- Closes the refill opening of a clear sweet container; the stock should stay visible through it.
- Datum: the centre of the opening on its flat seat; y toward the hinge, z up.
- Opening: 124 mm across, in a wall 3 mm thick. Round it lies a ring with a 142 mm bore, 5 mm high.
- Hinge: its pin is at y = 70.5, and its leaves lie on the ring's top at z = 5. The moving leaf has two holes for M3 screws at x = ±17, y = 61.7.
- Lock: a 19 mm cam lock with flats 16 mm apart and a 22 mm nut. Its cam reaches 32 mm from the barrel's axis and turns 9.2 mm below the lock's seat, to catch under the container's wall.
- Opened by hand at every refill; indoors.
- 400 a year.

A flat clear disc does the job, so it is laser-cut from acrylic, which leaves polished edges.

The diameter is 140 mm: 1 mm clear of the ring all round, with 8 mm resting on the wall. The thickness is 5 mm, so the lid lies flush with the ring and the hinge stays flat across both. With the lock seated at z = 5, the cam turns at z = -4.2, which is 1.2 mm behind the wall.

The lock sits 43 mm from the centre, opposite the hinge. There its nut still clears the opening's edge, and the cam reaches 13 mm beyond it. The hole has two flats, 16.2 mm apart, that keep the barrel from turning with the key.

Two 4 mm holes take threaded inserts for the hinge screws, since threads cut in acrylic crack and wear.

The part in build123d (millimetres):

```python
"""Lid."""

from build123d import *

LID_R = 70
LID_T = 5
LID_LOCK_Y = -43
LID_HINGE_HOLES = (17, 8.8)
LOCK_D = 19
LOCK_FLATS = 16


def up(z):
    return Pos(0, 0, z)


def flat(places, home=Location()):
    """The places as points of a sketch that lies on home."""
    return [tuple((home.inverse() * p).position)[:2] for p in places]


SIDES = (-1, 1)
LID_PIN = Pos(0, LID_R + 0.5, LID_T) * Rot(0, 0, -90)
LID_HINGE_SCREWS = {s: [Pos(s * LID_HINGE_HOLES[1], k * LID_HINGE_HOLES[0]) for k in SIDES] for s in SIDES}  # -1: the fixed leaf
LID_HOLES = [LID_PIN * p for p in LID_HINGE_SCREWS[1]]
LID_LOCK = Pos(0, LID_LOCK_Y, LID_T) * Rot(0, 0, -90)


def lock_hole():
    with BuildSketch() as sketch:
        Circle(LOCK_D / 2 + 0.1)
        Rectangle(2 * LOCK_D, LOCK_FLATS + 0.2, mode=Mode.INTERSECT)
    return sketch.face()


def bore(places, d, home=Location()):
    """Round holes in the sketch that is being drawn."""
    with Locations(*flat(places, home)):
        Circle(d / 2, mode=Mode.SUBTRACT)


with BuildPart() as lid:
    with BuildSketch():
        Circle(LID_R)
        bore(LID_HOLES, 4)  # for the inserts
        add(up(-LID_T) * LID_LOCK * lock_hole(), mode=Mode.SUBTRACT)
    extrude(amount=LID_T)

result = lid.part
```
